The clear lid of a laboratory instrument turns on a steel shaft, and a bearing at each end carries it; 120 bearings are needed a year.

Datum: the shaft's axis, and the inner end face of the bearing.

- The shaft's end has a journal of 4.94 mm diameter that reaches 5.85 mm past the inner face. It must not show from outside, and the bearing also limits its end play.
- The deck, 1.5 mm sheet, lies 8 mm below the axis. It has two 3.4 mm holes, 12 mm outward of the inner face, 3.2 mm before and behind the axis.
- A flat metal strip turns with the shaft, its nearest face 7.2 mm from the axis. It stands in front with the lid shut, and swings through 95 degrees to lie above.
- A push on the open lid lifts each shaft end with up to 30 N.
- Turned by hand some dozens of times a day, wet at times, never oiled.

An unoiled bearing for slow turning by hand suits acetal, which can be block and bearing in one. I mill it from plate: 13 mm deep, 16 mm wide, 14.5 mm high.

The blind bore is 5 mm across and 6 mm deep. It gives the journal 0.06 mm of play, hides its end, and stops it after 0.15 mm. 30 N on about 5 × 5 mm is 1.2 MPa, which is little.

The swinging strip shapes the top. A square corner would reach 9.2 mm from the axis, past the strip at 7.2 mm. Rounded to 5.5 mm, it reaches 6.9 mm.

Two M3 threads, 8 mm deep, are tapped from below, 4.5 mm clear of the bore's end. The 30 N acts near the inner face and pries about the outer edge, so the screws carry 30 × 13 / 4 = 98 N, or 49 N each. With 6.5 mm of thread that is under 2 MPa.

CAD program (CadQuery, mm):

```python
"""Hinge block. The shaft's end runs in its blind bore, which opens on z = 0; it stands on its -y face."""

import cadquery as cq

CASE_H = 120
FOOT_H = 10
DECK_Z = FOOT_H + CASE_H
HINGE_Z = 138
BLOCK_W = 16
BLOCK_D = 13
BLOCK_R = 5.5
BLOCK_BORE, BLOCK_SCREW, BLOCK_SCREW_Y, BLOCK_TAP = 6, 12, 3.2, 8
SHAFT_D = 5
BORE_LEAD = 0.3
HINGE_UP = HINGE_Z - DECK_Z


block = (
    cq.Workplane("XY")
    .moveTo(0, -HINGE_UP)
    .rect(BLOCK_D, HINGE_UP + BLOCK_D / 2, centered=(True, False))
    .extrude(-BLOCK_W)
    .edges("|Z and >Y")
    .fillet(BLOCK_R)
    .faces(">Z")
    .workplane(origin=(0, 0, 0))
    .cskHole(SHAFT_D, SHAFT_D + 2 * BORE_LEAD, 90, BLOCK_BORE)
    .copyWorkplane(cq.Workplane("XZ", origin=(0, -HINGE_UP, 0)))
    .pushPoints([(x, -BLOCK_SCREW) for x in (-BLOCK_SCREW_Y, BLOCK_SCREW_Y)])
    .hole(3, BLOCK_TAP)
)

result = block
```
